- A small servo motor is bolted to the outside of a belt case and must slide to tension its belt after the case is closed. This part takes the motor's screws on the inside.
- Datum: the motor's axis and the inner face of the case wall.
- Motor: 60 mm square flange, 7 mm thick, with four holes for M5 on a 70 mm circle, at 45° to its sides.
- Case wall: 8 mm thick, with four 7.5 mm holes in line with the motor's, and a 53 mm hole in the middle.
- The belt pulley is already on the shaft when this part goes in; its flanges are 43.7 mm across.
- Room: 68 mm across, 36.8 mm from the axis toward the closed end, and 8.5 mm from the wall to the belt.
- Belt pull about 200 N.
- 400 needed a year.

Nobody can reach a nut once the case is shut, so all four threads sit in one plate that moves with the motor. The screws are worked from outside. The 7.5 mm wall holes let the M5 screws, and with them motor and plate, move 1.25 mm each way.

I make the plate 60 mm square, like the motor. In the 68 mm room that leaves 4 mm on each side, so it can slide but cannot spin while the screws are loose. The 48 mm bore passes over the 43.7 mm pulley flanges.

A thickness of 5 mm gives six turns of M5 thread and stays 3.5 mm clear of the belt. Mild steel holds these threads well. The outline is cut by laser, the threads are drilled and tapped in a jig, and the plate is zinc plated.

CAD program (CadQuery, mm):

```python
"""Nut plate."""

import cadquery as cq

SERVO_60_SIDE, SERVO_60_BOLT_CIRCLE = 60, 70
NUT_PLATE_RADIUS, NUT_PLATE_BORE, NUT_PLATE_THICKNESS = 6, 48, 5  # it slides with motor 4, whose screws are worked from outside the belt case
MOTOR_4_BOLT_SIZE = 5

plate = (
    cq.Workplane("XY")
    .rect(SERVO_60_SIDE, SERVO_60_SIDE)
    .extrude(NUT_PLATE_THICKNESS)
    .edges("|Z")
    .fillet(NUT_PLATE_RADIUS)
)

bore = cq.Workplane("XY").circle(NUT_PLATE_BORE / 2).extrude(NUT_PLATE_THICKNESS)

# Threads at their major diameter
taps = (
    cq.Workplane("XY")
    .polarArray(SERVO_60_BOLT_CIRCLE / 2, 45, 360, 4)
    .circle(MOTOR_4_BOLT_SIZE / 2)
    .extrude(NUT_PLATE_THICKNESS)
)

result = plate.cut(bore).cut(taps)
```
